An 850 kg machine stands on four screw-adjusted feet. This part joins each foot to the lower end of a corner post. The datum is the axis of the foot's stud; "forward" is toward the machine's front.

- Stud: M16 x 2, with a lock nut from below. It rises about 30 mm above the post's lower end.
- Post: steel tube, 31.75 mm wide and 50.8 mm deep, reaching from 5.5 mm inboard to 26.2 mm outboard of the stud.
- The front posts stand 39.4 to 90.2 mm forward of their studs, the rear posts 30 to 80.8 mm forward.
- The machine's floor plate is 54 mm above the post's lower end.
- Load: on an uneven floor two diagonal feet can carry everything, 4.2 kN each.
- Workshop floor, sometimes wet or oily.
- 240 are needed a year.

The stud has to pass beside the post, so the plate is a short cantilever under the tube's end. I cut it by plasma from 15.88 mm S235, tap it M16 and weld it to the post.

The worst place is the rear face of a front post, 39.4 mm from the stud: 4,170 N x 39.4 mm / (62 x 15.88^2 / 6) = 63 MPa, about a quarter of yield. The thickness also gives the stud a thread about one diameter long, so no welded nut is needed.

The plate reaches 95 mm forward of the stud. That takes in the front posts with 4.8 mm to spare for the weld, and the rear posts as well, so one part does for all four corners. It goes on 40 mm behind the stud. The 62 mm width leaves a ledge for the weld on both sides of the tube. The corners are rounded to 3 mm.

The model, in FreeCAD:

```python
"""Foot plate."""

import FreeCAD as App
import Part
from FreeCAD import Vector

FOOT_PLATE = (62, 95, 40)
FOOT_PLATE_T = 15.88

width, before, behind = FOOT_PLATE
plate = Part.makeBox(width, before + behind, FOOT_PLATE_T, Vector(-width / 2, -before, 0))
corners = [e for e in plate.Edges if e.BoundBox.ZLength > FOOT_PLATE_T / 2]
plate = plate.makeFillet(3, corners)
plate = plate.cut(Part.makeCylinder(16 / 2, FOOT_PLATE_T + 2, Vector(0, 0, -1)))

result = plate
Part.show(result)
```
